Please design the seal between a small electronics box and its flat lid. The box rides on a robot in dusty, splashed halls and must reach IP65.

The opening is 190 × 160 mm. Its corners are cut off at 45° by 15 mm and rounded to 10 mm. A step runs all round the opening's edge, 4 mm wide and 2 mm deep, open toward the inside. The lid is 3 mm aluminium sheet and comes down metal to metal on the rim outside the step, drawn by four M5 screws at the corners, outside the seal. It is opened for service now and then, and the seal should stay with the box. The sheet between the screws is not stiff, so the seal must close with little force. One per robot, 400 a year.

A thin lid on four screws can't press a solid rubber cord evenly over 190 mm. Soft closed-cell foam closes under little force and lets no water through its cells.

The gasket is 3 mm high in a step 2 mm deep. The lid stops on the metal rim, so at the screws the squeeze is 1 mm, a third of the height, however hard they are turned. Midway along the 190 mm side the foam bows the sheet out. At 0.05 MPa it pushes with 0.185 N/mm, and half the lid's width, 88 × 3 mm, taken as a beam between two screws, gives way by 0.23 mm. That leaves 0.77 mm, a quarter of the height, which still seals. So the foam must be a soft grade that asks no more than 0.05 MPa when squeezed by a third. The strip is 3.7 mm wide in the 4 mm step. Its inner edge follows the opening, and the 0.3 mm outside lets it drop in without being rolled up at the wall.

It is one closed frame, 197.4 × 167.4 mm overall, with the same cut corners as the opening, so there is no joint to leak. A steel-rule die cuts it from self-adhesive sheet, and the adhesive keeps it in the box when the lid comes off.

The part in OpenSCAD (millimetres):

```openscad
// Lid gasket.

$fn = 96;

BOX_SIZE = [206, 176];
BOX_WALL = 8;
BOX_CORNER = [15, 10];             // chamfer and radius of the pocket round each lid screw
GASKET = [3.7, 3];                 // width and thickness
eps = 0.01;

// The inside of the electronics box, between the posts for the lid's screws.
module box_pocket(wider = 0) {
    length = BOX_SIZE[0] - 2 * BOX_WALL;
    width = BOX_SIZE[1] - 2 * BOX_WALL;
    offset(r = BOX_CORNER[1] + wider)
        offset(delta = -BOX_CORNER[1])
            hull() {
                square([length, width - 2 * BOX_CORNER[0]], center = true);
                square([length - 2 * BOX_CORNER[0], width], center = true);
            }
}

difference() {
    linear_extrude(GASKET[1])
        box_pocket(GASKET[0]);
    translate([0, 0, -eps])
        linear_extrude(GASKET[1] + 2 * eps)
            box_pocket();
}
```
